Job: hold the air inlet block of a robot inside its tower, beside a front post. Take the post's inner face as x = 0, with x pointing into the tower, and the middle of the bracket on that post as z = 0. The bracket is an angle 76.2 mm long; its free leg has three M6 clearance holes at x = 14.3 mm, z = 0 and ±25.4 mm. The inlet block is 32 mm wide and reaches from z = −34 to 38 mm, centred on x = 89.45 mm. It has two M4 threads in its flat face, 21 mm apart, at z = 7 mm. A hose plugs in from below, and people will tug it: allow 100 N in any direction at the block. Indoors. We build one a year.

Two flat faces have to be joined side by side, so a flat plate does it: 6061-T6, 4.8 mm thick, cut by laser with all its holes.

It is 76.2 mm high, which matches the bracket and backs nearly the whole block. It reaches 116 mm from the post, 10.5 mm past the block's far edge. Three 6.6 mm holes meet the bracket, and two 4.5 mm holes take the block's screws.

The worst tug is square to the plate. It bends the row of bracket holes with 100 N x 75 mm = 7.5 N m. The section left there is 56.4 mm by 4.8 mm, so the stress is 35 MPa, far below yield.

One far corner is clipped by 14 mm; the others have a 1 mm radius.

CAD program (FreeCAD, mm):

```python
"""Air plate. Its origin lies at the post's inner face, level with the bracket's middle. The plate runs into the tower along -x, and y is the brief's z."""

import FreeCAD as App
import Part
from FreeCAD import Vector


def row(count, pitch):
    return [pitch * (k - (count - 1) / 2) for k in range(count)]


PLATE = 4.8
CLEAR = {2: 2.4, 3: 3.4, 4: 4.5, 5: 5.5, 6: 6.6, 8: 9}
RAIL = 25.4
HALF = RAIL / 2
LEG_HOLE = 14.3
POST_X = 184.15
AIR_ANGLE_L = 76.2
AIR_PLATE_L = 116
AIR_PLATE_CORNER = 14
MANIFOLD_X = 82
MANIFOLD_SCREWS = 21


half = AIR_ANGLE_L / 2
points = [(0, -half), (0, half), (AIR_PLATE_CORNER - AIR_PLATE_L, half), (-AIR_PLATE_L, half - AIR_PLATE_CORNER), (-AIR_PLATE_L, -half)]
profile = Part.makePolygon([Vector(x, y, 0) for x, y in points + points[:1]])
part = Part.Face(profile).extrude(Vector(0, 0, PLATE))
part = part.makeFillet(1, [e for e in part.Edges if e.BoundBox.ZLength > PLATE / 2])

holes = [Part.makeCylinder(CLEAR[6] / 2, PLATE + 2, Vector(-LEG_HOLE, y, -1)) for y in row(3, RAIL)]
holes += [Part.makeCylinder(CLEAR[4] / 2, PLATE + 2, Vector(MANIFOLD_X - POST_X + HALF + x, 7, -1)) for x in row(2, MANIFOLD_SCREWS)]

result = part.cut(holes)
Part.show(result)
```
